Turning a 1/2-13 shaft moves the foot of a rocking upright in a wheel truing stand, and this part joins the two. The foot has a pair of 22 mm holes in 3 mm walls, with outer faces 38 mm apart; the part must swivel in them through 16° as the upright rocks. The shaft crosses midway between the walls, at right angles to the holes' axis, with a right-hand thread. Fixed walls 41.4 mm apart enclose the foot. The shaft pulls or pushes with 1,500 N, and the thread is greased. We need 2,400 a year.

A round bar across the foot can be both swivel pin and nut. I turn it to 21.95 mm, which leaves 0.05 mm of play in the 22 mm holes. It is 38 mm long, flush with the foot's outer faces. The enclosing walls are only 1.7 mm away on each side, so it cannot drift out of the 3 mm holes.

The shaft's hole is drilled and tapped across the middle. A 16 mm spot face on each side gives the drill and tap a flat start and leaves 17 mm of thread, nearly nine turns. Beside the thread 4.6 mm of steel remains. Bending between the two walls gives about 59 N/mm² there.

Free-cutting steel 11SMnPb30 suits the turning and tapping, and nothing is welded to it. It is zinc plated. The ends have 1 mm chamfers to enter the holes.

The part in CadQuery (millimetres):

```python
"""Right barrel nut."""

import cadquery as cq

INCH = 25.4
EDGE = 0.5  # half the chamfer on the ends
MAIN_D = INCH / 2
UPRIGHT_W = 38
BARREL_D = 21.95
SPOT_D = 16
SPOT_X = 8.5

spot = cq.Workplane("YZ", origin=(SPOT_X, 0, 0)).circle(SPOT_D / 2).extrude(BARREL_D)
bore = cq.Workplane("YZ").circle(MAIN_D / 2).extrude(BARREL_D, both=True)

nut = (
    cq.Workplane("XY")
    .circle(BARREL_D / 2)
    .extrude(UPRIGHT_W / 2, both=True)
    .faces("<Z or >Z")
    .edges()
    .chamfer(2 * EDGE)
    .cut(spot)
    .cut(spot.mirror("YZ"))
    .cut(bore)
)

result = nut
```
